Two places on a bicycle need a ring that locks on a 1.37 in x 24 tpi right-hand thread. On the bottom bracket it jams an adjustable bearing cup against the end face of a 41 mm shell; the cup stands 5 mm out of the shell. On the rear hub it keeps the sprocket on its driver, where only 4 mm of thread is left outside the sprocket; the driving torque goes through lugs, not the ring. Mechanics turn it with a hook spanner. Both places get rain and road dirt. With 30,000 bicycles a year, one ring for both means 60,000.

The hub sets the thickness: 4 mm uses all the thread there and ends flush with the driver, and on the bracket it leaves the cup 1 mm proud. That gives nearly four turns of a 1.058 mm pitch, enough for a ring that only locks.

The outside diameter is 45 mm, so the ring covers the whole end face of the 41 mm shell and leaves 5.1 mm of metal round the thread.

Three round notches, 5.5 mm wide and 2 mm deep, take the hook spanner at 120 degree steps, so one is always within reach. They leave about 3 mm of metal outside the thread.

No surface runs on balls and the load is light, so the ring is turned and threaded from free-cutting steel tube, which machines quickly at this volume. The notches are milled, and zinc plating keeps rust off.

CAD program (FreeCAD, mm):

```python
"""Lockring."""

import FreeCAD as App
import Part
from FreeCAD import Vector

BSC = 34.8
LUGS = 3
LUG_R = 3
NOTCH_AT = 23.5

ring = Part.makeCylinder(45 / 2, 4).cut(Part.makeCylinder(BSC / 2, 4))

notch = Part.makeCylinder(LUG_R, 4, Vector(NOTCH_AT, 0, 0))
notches = [
    notch.rotated(Vector(0, 0, 0), Vector(0, 0, 1), 60 + i * 360 / LUGS)
    for i in range(LUGS)
]

result = ring.cut(notches).removeSplitter()
Part.show(result)
```
